- Keeps two ball bearings apart on a small gear shaft in a robot's wrist.
- Shaft: 10.01 mm diameter, turning at up to 6,000 rpm.
- Bearings: 10 × 26 × 8 mm. Their inner rings face each other 15 mm apart and have a shoulder diameter of 15.1 mm.
- It turns with the inner rings and must touch neither outer rings nor seals.
- Pressing the second bearing on may put about 1 kN through it.
- Runs in grease.
- 300 a year.

The length is the part's whole purpose: 15 mm, with both ends square so that the rings are not tilted. It is turned from free-cutting steel bar and faced to length in a second setting. That steel machines quickly, and nothing here needs hardening.

The bore is 10.1 mm. It slides over the shaft by hand and is still centred closely enough for 6,000 rpm.

Outside it measures 14 mm, so it stays 0.5 mm inside the inner ring's shoulder all round. Inside their chamfers the ends still have 51 mm² of face, so 1 kN of pressing force gives 20 MPa.

Chamfers of 0.3 mm at the ends keep burrs away from the rings.

The model, in CadQuery:

```python
"""Bearing spacer."""

import cadquery as cq

PINION_BEARING = (10, 26, 8)
MITRE_BACK = 22
PINION_BEARINGS_S = (MITRE_BACK, 45)

PINION_SPACER, PINION_SPACER_BORE = (14, PINION_BEARINGS_S[0] + PINION_BEARING[2], PINION_BEARINGS_S[1]), 10.1

diameter, start, end = PINION_SPACER

spacer = (
    cq.Workplane("XY", origin=(0, 0, start))
    .circle(diameter / 2)
    .circle(PINION_SPACER_BORE / 2)
    .extrude(end - start)
    .faces("<Z or >Z")
    .edges()
    .chamfer(0.3)
)

result = spacer
```
